A mower's cutter is raised and lowered by a turning screw. This part rides on the screw and carries the cutter's moulded plastic arm.

- Screw: M10 × 1.5, stainless steel, up to 120 rpm, vertical.
- Arm: a moulded bore 14 mm deep, open at its underside. It is 14 mm in diameter over the 7.5 mm next to its floor, and widens from there to 14.2 mm at its mouth. Above it is a 12 mm passage for the screw.
- The arm's weight presses down on this part; it is fitted from below.
- Normal load about 32 N; 120 N either way if the arm is driven against an end stop.
- It must not turn in the arm.
- Dry room, greased once, no upkeep.
- 20,000 a year.

A thread cut in the plastic arm would wear against steel, so the thread gets a metal body of its own. Brass runs well on stainless steel and turns quickly from bar, complete with knurl and thread.

The body stops 0.3 mm short of the floor of the bore. Its knurl stands 0.04 mm proud all round where the bore is 14 mm wide, so it is pressed in there and can't turn. That full grip is about 6.7 mm long; at the wider mouth the knurl is free. A flange, 18 mm across and 2 mm thick, sits under the arm. The weight rests on that flange and doesn't try to push the knurl out. Even 120 N is only 1.2 MPa on the plastic.

That is why the body above the flange is 13.7 mm long and not 14 mm. If it were just as long as the bore is deep, its end might meet the bore's floor before the flange seats. The load would then rest on a narrow ring there, at up to 5.6 MPa.

With the flange the nut is 15.7 mm long, which gives more than ten turns of thread. They share 120 N over about 241 mm², or 0.5 MPa, so wear should be slow. When the arm is driven against its lower stop the knurl alone holds the nut in, and that pull-out is to be tested.

CAD program (FreeCAD, mm):

```python
"""Lead nut."""

import FreeCAD as App
import Part
from FreeCAD import Vector

LEAD = (10, 1.5)
NUT = (14, 18, 15.7, 2)  # the body ends 0.3 short of the bore's floor, so that the flange seats first


def section(corners):
    """A face in side view: corners are (radius, z) for a revolve."""
    points = [Vector(x, 0, z) for x, z in corners]
    return Part.Face(Part.makePolygon(points + points[:1]))


def nut_profile():
    d, flange, long, thick = NUT
    return [(flange / 2, 0), (flange / 2, thick), (d / 2 + 0.04, thick), (d / 2 + 0.04, long - 0.5), (d / 2 - 0.46, long)]


def make_lead_nut():
    """Knurled, and pressed into the cutter's arm."""
    profile = section([(LEAD[0] / 2, 0), *nut_profile(), (LEAD[0] / 2, NUT[2])])
    return profile.revolve(Vector(0, 0, 0), Vector(0, 0, 1), 360)


result = make_lead_nut()
Part.show(result)
```
